A linear carriage has a long gap on each side of its rail's foot, and this seal closes it against dust, fine chips and loss of grease while sliding at up to 2 m/s with very little drag. Measured from the carriage's underside and the rail's centre plane, the rail's upright side is 7.5 mm out, and the plastic part that carries the seal has a flat underside 1 mm up, from 7.5 to 10.9 mm out, narrowing under the end caps to a tail from 8.5 to 10.3; nothing may hang below the carriage. At both ends it must close against the rubber end seals, whose inner faces are 55.4 mm apart; 600,000 a year, from -10 to +70 C.

Grease and a sliding lip point to nitrile rubber. I press and vulcanise it straight onto the primed plastic, as a strip this thin would be hard to place and hold on its own.

The bonded foot is 2.1 mm wide and 0.9 mm thick, and ends 0.1 mm above the carriage's underside. From it a lip slants down toward the rail. Measured upright it is 0.3 mm thick at the root and 0.2 mm at the tip, which is about 0.26 and 0.18 mm square to its faces. Drawn free, the tip reaches 7.3 mm from the centre, so the rail bends it back by 0.2 mm. A thin lip bent that little presses lightly, which keeps drag low. A notch beside the root frees the lip to bend, and a slide in the mould forms its upper side.

The free tip lies from 0.4 to 0.6 mm above the carriage's underside, higher than the foot's lower face, because the rail swings it down as well as back. The lip falls 0.35 mm over its 0.7 mm reach, and bending it back by 0.2 mm drops its lower edge by nearly 0.3 mm, which leaves it about 0.1 mm above the underside. A steeper lip, with its free tip from 0.1 to 0.35 mm up, would drop by about 0.2 mm and hang 0.1 mm below the carriage. The flatter lip resists the rail's push more, and on a root of 0.45 mm it would press about three times as hard as the steep one on that root. With its root only 0.3 mm thick, it presses about as lightly.

The strip is 55.7 mm long, so each end presses 0.15 mm into an end seal and leaves no gap at the corner.

The part in CadQuery (millimetres):

```python
"""Bottom seal. A lip on the lower retainer that presses on the rail's foot, from end seal to end seal"""

import cadquery as cq

RAIL_W = 15
BODY_L = 39.4
CAP_L = 8
FLANGE_Y = 1
STRIP_X0, STRIP_X1, STRIP_Y, STRIP_TIP, STRIP_NECK, STRIP_NOTCH = 8, 10.1, 0.1, 0.2, 0.3, 0.2
STRIP_TIP_Y = 0.4  # the free tip starts this high, as the rail swings it down by nearly 0.3
STRIP_SQUEEZE, STRIP_BEND = 0.15, 0.2  # against each end seal; against the rail
STRIP_L = BODY_L + 2 * (CAP_L + STRIP_SQUEEZE)
RAIL_SIDE = RAIL_W / 2

tip = RAIL_SIDE - STRIP_BEND
result = (
    cq.Workplane("XY")
    .polyline([
        (tip, STRIP_TIP_Y),
        (STRIP_X0, FLANGE_Y - STRIP_NECK),
        (STRIP_X0 + STRIP_NOTCH, STRIP_Y),
        (STRIP_X1, STRIP_Y),
        (STRIP_X1, FLANGE_Y),
        (STRIP_X0, FLANGE_Y),
        (tip, STRIP_TIP_Y + STRIP_TIP),
    ])
    .close()
    .extrude(STRIP_L / 2, both=True)
)
```
